- Two of these, 19 mm apart, form a robot's forearm and carry its elbow and wrist servos.
- Datum: the elbow axis; x runs to the wrist axis at x = 121.
- Servos: shaft on each axis. Case 40.4 × 19.6 mm, its middle 10 mm behind the shaft. Flange holes for 4-40 at −34 and +14 from the shaft, y = ±5.
- One plate takes the flanges. The other lets the cases through, with a lead that leaves the case's end 10.2 mm ahead of the shaft; pivots are screwed to two of the same hole positions.
- Spacers with 4-40 threads at (21, 0) and (80, 0).
- Folding: the forearm closes to 30° from the upper arm, whose nearest 6.35 mm hex spacers lie 47.8 mm from the elbow and 7.6 mm either side of its centre line.
- Load: 0.47 N m at the elbow.
- 1,000 a year.

Both sides need the same windows and holes, so one shape serves for both, routed from 3.2 mm polycarbonate, which a laser would char. The windows' corners have a radius of 1 mm, for a 2 mm cutter.

Each window is 41.0 × 20.2 mm, 0.3 mm clear of the case. A notch 4 mm wide runs on to 15.7 mm ahead of the shaft and lets the lead through with its wires bent over.

At the servos the plate is 27 mm high, which leaves strips of 3.4 mm above and below the window.

Folding sets the middle. At 30° the upper arm's front spacer comes within 13.6 mm of the forearm's centre line. A plate 27 mm high would all but touch it, so between x = 25 and 80 the height drops to 21 mm and 3.1 mm stays free. The tail ends 37.8 mm behind the elbow, and its corners pass inside the spacers.

The model, in build123d:

```python
"""Forearm plate."""

from build123d import *

T = 3.2  # 1/8 inch polycarbonate
CLEAR = 3.1  # clearance hole for 4-40
SERVO_L = 40.4
SERVO_W = 19.6
SERVO_MID = 10.0  # shaft to the middle of the case
FLANGE_HOLES = [(SERVO_MID + x, y) for x in (-24, 24) for y in (-5, 5)]  # standard servo pattern, 48 x 10
WINDOW_PLAY = 0.6
NOTCH_L, NOTCH_W = 5.5, 4.0  # passes the grommet of its lead and the wires bent over
LINK = 121.0
FORE_H = 27.0
WAIST_H = 21.0
FORE_CORNER = 5.0
FORE_TAIL, FORE_NOSE = 37.8, 17.8
WAIST, WAIST_RUN = (25.0, 80.0), 9.0
FORE_SPACERS = [(21.0, 0), (80.0, 0)]
AROUND = Rot(0, 0, 180)


def holes(points, d):
    """Round cut-outs, as a sketch to subtract."""
    with BuildSketch() as sketch:
        with Locations(*points):
            Circle(d / 2)
    return sketch.sketch


def servo_bay():
    """Window and flange holes for a standard servo whose shaft is at the origin, with a notch for its lead."""
    with BuildSketch() as sketch:
        with Locations((SERVO_MID, 0)):
            RectangleRounded(SERVO_L + WINDOW_PLAY, SERVO_W + WINDOW_PLAY, 1)
        with Locations((SERVO_MID - SERVO_L / 2, 0)):
            RectangleRounded(2 * NOTCH_L, NOTCH_W, 1.5)
        with Locations(*FLANGE_HOLES):
            Circle(CLEAR / 2)
    return sketch.sketch


half = [(-FORE_TAIL, FORE_H / 2), (WAIST[0] - WAIST_RUN, FORE_H / 2), (WAIST[0], WAIST_H / 2), (WAIST[1], WAIST_H / 2), (WAIST[1] + WAIST_RUN, FORE_H / 2), (LINK + FORE_NOSE, FORE_H / 2)]
with BuildPart() as part:
    with BuildSketch() as sketch:
        Polygon(*[(x, -y) for x, y in half], *half[::-1], align=None)
        fillet(sketch.vertices(), FORE_CORNER)
        for x in (0, LINK):
            add(Pos(x, 0) * AROUND * servo_bay(), mode=Mode.SUBTRACT)
        add(holes(FORE_SPACERS, CLEAR), mode=Mode.SUBTRACT)
    extrude(amount=T)

result = part.part
```
